- A welding lance is gripped in an aluminium clamp. The lance's outer tube is live and the clamp is not, so this part separates them and passes on the grip.
- Lance tube: 18 mm across, stainless. Argon flows in it, round a water-cooled copper tube.
- Clamp: split, bore 26 mm, 52 mm long. Datum: its middle.
- Voltage: up to 100 V, with metal dust about. Ask for about 10 mm of surface path from tube to clamp.
- Load: the lance reaches 0.8 m forward and weighs about 1 kg, some 4 N m at the clamp. It must not creep or turn.
- Room: another live block begins 10 mm behind the clamp.
- 30 a year.

The gap between tube and clamp is only 4 mm, so the wall alone cannot give 10 mm of surface path. The bush is therefore longer than the clamp: 64 mm, or 6 mm out at each end. Those 6 mm along the outside and about 4 mm across the end face make the 10. At the rear it still ends 4 mm short of the live block.

Phenolic laminate is chosen because it insulates and keeps its shape under a clamp. A soft plastic would creep, and the lance's tip would wander.

The outside is 26 mm, to fill the clamp's bore. The inside is 18.1 mm, which leaves 0.05 mm all round for heat-resistant epoxy, so the tube can neither slide nor turn.

Turning and boring from rod suits 30 a year. The outer edges have 0.5 mm chamfers.

The part in CadQuery (millimetres):

```python
"""Lance bush, along z from its front end; the clamp's middle is at z = 32."""

import cadquery as cq

BOND = 0.1
CLAMP_L = 52
CLAMP_BORE = 26
JACKET = (18, 1)
BUSH_L = CLAMP_L + 12  # 10 of creepage from the lance to the clamp

result = (
    cq.Workplane("XY")
    .circle(CLAMP_BORE / 2)
    .circle((JACKET[0] + BOND) / 2)
    .extrude(BUSH_L)
    .faces("<Z or >Z")
    .edges()
    .chamfer(0.5)
)
```
